In the trigger linkage of a toy water gun, a forked link is hinged to a lever. This part is the hinge's pivot. Measure from the outer face of the near cheek, into the joint.

- Near cheek: 0 to 3 mm, hole 4.1 mm.
- Lever: 3.2 to 23.2 mm, bore 4.7 mm at the near side and 4.3 mm at the far side.
- Far cheek: from 23.4 mm, with a blind 4.1 mm hole that ends at 25.4 mm.
- A fixed plate stands 2.6 mm in front of the near cheek while the lever is at rest.
- The link pulls with up to 147 N, shared by both cheeks, and the lever swings 24° in the link.
- Link and lever are ABS. The joint gets wet and is not greased.
- It is pushed in by hand from the near side, and must not work out.
- Quantity: 60,000 a year.

Acetal runs dry and wet against ABS, so a moulded acetal pin needs neither bush nor grease. At 4 mm it sees 74 N / 12.6 mm² = 5.9 MPa of shear at each cheek.

The pin should stand still in the link and turn only in the lever. Four crush ribs, 4.3 mm across, grip the 3 mm of the near cheek for that. The rest is plain and 4 mm thick.

It is 25.1 mm long, 0.3 mm short of the blind hole's floor, so the head seats first. In the far cheek 1.2 mm bears at full diameter, at 74 / (4 × 1.2) = 15 MPa, which ABS can take. A small cone at the tip finds that hole.

The head is 6 mm across and 2.4 mm high. It fits under the plate with 0.2 mm to spare, so the plate stops the pin from creeping out at rest.

The model, in build123d:

```python
"""Front pin."""

import math
from build123d import *
from build123d import draft as draft_faces

DRAFT = 1.0
SLIP = 0.1
CRUSH = 0.2
AXLE_D = 4.0
CRUSH_RIB = 0.4
REACH = 120  # length of cutters that run out of a piece
LEVER_HALF = 10
LINK_CHEEK = 3.0
TOP = Plane.XY
SIDE = Plane.YZ


def box(u0, u1, v0, v1, r=0):
    return [(u0, v0, r), (u1, v0, r), (u1, v1, r), (u0, v1, r)]


def sketch(points, on=TOP, level=0):
    """A face through corners (u, v) or (u, v, radius)."""
    at, runs = [on.from_local_coords((p[0], p[1], level)) for p in points], []
    for k, p in enumerate(points):
        r, back, ahead = p[2] if p[2:] else 0, (at[k - 1] - at[k]).normalized(), (at[(k + 1) % len(at)] - at[k]).normalized()
        half = math.radians(back.get_angle(ahead)) / 2
        runs.append([at[k] + back * (r / math.tan(half)), at[k] + (back + ahead).normalized() * (r / math.sin(half) - r),
                at[k] + ahead * (r / math.tan(half))] if r else [at[k]])
    edges = []
    for run, following in zip(runs, runs[1:] + runs[:1]):
        edges += [Edge.make_three_point_arc(*run)] if run[1:] else []
        edges += [Edge.make_line(run[-1], following[0])] if (run[-1] - following[0]).length > 1e-6 else []
    return Face(Wire(edges))


def prism(points, start, end, on=TOP, draft=DRAFT, edge=0):
    """The outline at height start, extruded to end and narrowing by the draft; edge rounds that end."""
    way = on.z_dir * math.copysign(1, end - start)
    with BuildPart() as feature:
        extrude(sketch(points, on, start), abs(end - start), dir=way, clean=False)
        if draft:
            draft_faces([f for f in feature.faces() if abs(f.normal_at().dot(way)) < 0.5], Plane(on.origin + on.z_dir * start, z_dir=way), draft)
        if edge:
            fillet(feature.faces().sort_by(Axis(on.origin, way))[-1].edges(), edge)
    return feature.solid()


def bar(points, start=-REACH, end=REACH, on=SIDE):
    return prism(points, start, end, on, 0)


def post(at, d, start, end, on=TOP, draft=DRAFT):
    """A round boss or hole, d across at start and narrowing toward end."""
    plane = Plane(on.from_local_coords((*at, start)), x_dir=on.x_dir + on.y_dir * 0.3, z_dir=on.z_dir * math.copysign(1, end - start))
    length = abs(end - start)
    return Solid.make_cone(d / 2, d / 2 - length * math.tan(math.radians(draft)), length, plane) if draft else Solid.make_cylinder(d / 2, length,
        plane)


def rod(at, d, start, end, on=TOP):
    return post(at, d, start, end, on, 0)


def turned(profile, on=TOP, at=(0, 0), half=False):
    """The profile (radius, height) revolved about the plane's normal; a cone that runs into the axis ends in a small flat."""
    origin, spoke = on.from_local_coords(at), on.x_dir if half else (on.x_dir * 0.3 - on.y_dir).normalized()
    flat = lambda end, near: [(0.7, end[1])] * (not end[0] and end[1] != near[1])
    profile = [profile[0], *flat(*profile[:2]), *profile[1:-1], *flat(*profile[:-3:-1]), profile[-1]]
    with BuildPart() as feature:
        revolve(sketch(profile, Plane(origin, x_dir=spoke, z_dir=spoke.cross(on.z_dir))), Axis(origin, on.z_dir), 180 if half else 360, clean=False)
    return feature.solid()


def one(shape):
    return Compound([s for part in (shape if isinstance(shape, list) else [shape]) for s in part.solids()])


def common(solid, other):
    return one(solid.intersect(other))


def fused(first, *others):
    return one(first.fuse(*others))


def pad(*solids):
    add(list(solids))


def cross(at, d, start, end, on):
    (u, v), half = at, CRUSH_RIB / 2
    return fused(bar(box(u - d, u + d, v - half, v + half), start, end, on), bar(box(u - half, u + half, v - d, v + d), start, end, on))


def crush_ribs(at, d, start, end, on=TOP):
    """Four ribs that a hole of d squeezes flat, with a lead-in toward end."""
    crest, lead = (d + CRUSH) / 2, end - math.copysign(0.8, end - start)
    return common(turned([(0, start), (crest, start), (crest, lead), (crest - 0.3, end), (0, end)], on, at), cross(at, d, start, end, on))


length = 2 * (LEVER_HALF + LINK_CHEEK) - 0.9
grip = LINK_CHEEK
head = 2.4

with BuildPart() as shank:
    pad(turned([(0, 0), (AXLE_D / 2, 0), (AXLE_D / 2, length - 0.5), (AXLE_D / 2 - 0.4, length), (0, length)], SIDE),
        crush_ribs((0, 0), AXLE_D + SLIP, 0, grip, SIDE))
    if head:
        pad(rod((0, 0), 6, -head, 0, SIDE))

result = shank.part
```
